The innermost of three nested wrist shafts in a robot begins with this gear. Measure from its rear end. A 6205 bearing (25 x 52 x 15) sits there, from 0 to 15. A pinion with module 2 and 38 teeth, 96 mm off axis, covers 18 to 40 and turns this gear with up to 70 Nm at 2,200 rpm. From 43 to 52 a 6906 bearing (30 x 47 x 9) supports it inside the next shaft's gear, whose rear face is at 43, and a 30 x 42 x 7 lip seal follows to 59. The gear is pushed into both from behind. From there to 137 it runs in a Ø32 bore. A tube sleeve with a splined bore, Ø22, module 1, 22 teeth, begins at 140. Quantity: 600 yearly.

With a 38-tooth pinion at 96 mm centres the wheel needs 58 teeth. I put them at 19 to 39, which leaves 4 mm to the next gear, and make wheel and shaft one solid piece, 179 long.

It is 16MnCr5, turned and hobbed, with teeth and seal land case-hardened. Both bearing seats and the land are ground, and the flanks stay as hobbed.

A Ø35 shoulder, 4 long, bridges the gap to the 6906. The Ø30 journal runs on under the seal and ends 5 mm past it in a short taper, which lifts the lip when the shaft is pushed in. Beyond that the shaft drops to Ø27, 2.5 mm clear of the bore round it.

The splines are 25 long, behind a 14 mm neck for the hob. That neck, Ø19.3, is the weakest section: 70 Nm gives 50 MPa in shear, which is low for this steel.

The model, in FreeCAD:

```python
"""J6 gear. z runs forward along the shaft, and the rear end is at z = -143."""

import math
import FreeCAD as App
import Part
from FreeCAD import Vector

BREAK = 0.5  # on turned edges
BACKLASH = 0.04  # off a spur gear's tooth, over its module
SPLINE_BACKLASH = 0.04
Z = Vector(0, 0, 1)
SIDES = (-1, 1)


def polar(r, angle, z):
    return Vector(r * math.cos(math.radians(angle)), r * math.sin(math.radians(angle)), z)


def revolved(profile):
    """Revolves corners (diameter, height) about the z axis."""
    points = [Vector(0, d / 2, z) for d, z in profile]
    section = Part.Face(Part.makePolygon(points + points[:1]))
    return section.revolve(Vector(0, 0, 0), Z, 360)


def flank(module, count, backlash):
    """One side of a 20 degree involute tooth space, from root to tip: radius and angle from the space's middle."""
    pitch, press = module * count / 2, math.radians(20)
    base, root, tip = pitch * math.cos(press), pitch - 1.25 * module, pitch + module

    def angle(r):
        at = math.acos(min(base / r, 1))
        return math.degrees((math.pi * module / 2 + backlash) / (2 * pitch) + math.tan(at) - at - math.tan(press) + press)

    return [(r, angle(r)) for r in (root + (tip - root) * k / 6 for k in range(7))]


def hob(gear, teeth, backlash):
    module, count, low, high = teeth
    side, pitch = flank(module, count, backlash), 360 / count
    outside = side[-1][0] + 1
    z = low - 1
    left, right = ([polar(r, pitch / 2 + s * a, z) for r, a in side] for s in SIDES)
    left_flank, right_flank = Part.BSplineCurve(), Part.BSplineCurve()
    left_flank.interpolate(left)
    right_flank.interpolate(right)
    top = Part.makePolygon([left[-1], polar(outside, pitch / 2 - side[-1][1], z),
                            polar(outside, pitch / 2 + side[-1][1], z), right[-1]])
    bottom = Part.LineSegment(right[0], left[0]).toShape()
    space = Part.Wire([left_flank.toShape(), *top.Edges, right_flank.toShape(), bottom])
    cutter = Part.Face(space).extrude(Z * (high - low + 2))
    return gear.cut([cutter.rotated(Vector(0, 0, 0), Z, k * pitch) for k in range(count)])


def tip(teeth):
    return teeth[0] * (teeth[1] + 2)


def root(teeth):
    return teeth[0] * (teeth[1] - 2.5)


BEARINGS = {"6205": 25, "6906": 30}  # bores


def journal(name):
    """A shaft that an inner ring is pressed on, k5."""
    return round(BEARINGS[name] + 0.01, 2)


# teeth: module, count, low, high
J5_WHEEL_LOW = -100
J6_WHEEL = (2, 58, -124, -104)
TAIL_BEARING = -143
J6_TUBE_START = -3

GEAR_NECK, GEAR_SPLINES_LONG = 14, 25  # the hob stays clear of the seals' lands
J6_SPLINES = (1, 22, J6_TUBE_START + GEAR_NECK, J6_TUBE_START + GEAR_NECK + GEAR_SPLINES_LONG)

J6_LAND = -79
tail, seat = journal("6205"), journal("6906")
nose = seat - 3
neck = round(root(J6_SPLINES) - 0.2, 1)  # the groove for the hob's run-out
wheel_low, wheel_high = J6_WHEEL[2:]
splines_low, splines_high = J6_SPLINES[2:]

J6_GEAR = [
    (0, TAIL_BEARING),
    (tail - 2 * BREAK, TAIL_BEARING),
    (tail, TAIL_BEARING + BREAK),
    (tail, TAIL_BEARING + 15),
    (32 - 2 * BREAK, TAIL_BEARING + 15),
    (32, TAIL_BEARING + 15 + BREAK),
    (32, wheel_low),
    (tip(J6_WHEEL) - 2 * BREAK, wheel_low),
    (tip(J6_WHEEL), wheel_low + BREAK),
    (tip(J6_WHEEL), wheel_high - BREAK),
    (tip(J6_WHEEL) - 2 * BREAK, wheel_high),
    (35, wheel_high),
    (35, J5_WHEEL_LOW - BREAK),
    (35 - 2 * BREAK, J5_WHEEL_LOW),
    (seat, J5_WHEEL_LOW),
    # the seal's land tapers at about 20 degrees, to so far under its diameter that it lifts the lip
    (seat, J6_LAND - 4),
    (nose, J6_LAND),
    (nose, J6_TUBE_START - BREAK),
    (nose - 2 * BREAK, J6_TUBE_START),
    (neck, J6_TUBE_START),
    (neck, splines_low),
    (tip(J6_SPLINES), splines_low),
    (tip(J6_SPLINES), splines_high - BREAK),
    (tip(J6_SPLINES) - 2 * BREAK, splines_high),
    (0, splines_high),
]

gear = revolved(J6_GEAR)
gear = hob(gear, J6_WHEEL, BACKLASH * J6_WHEEL[0])
# 20 degree involute splines that centre on their flanks
gear = hob(gear, J6_SPLINES, SPLINE_BACKLASH)

result = gear
Part.show(result)
```
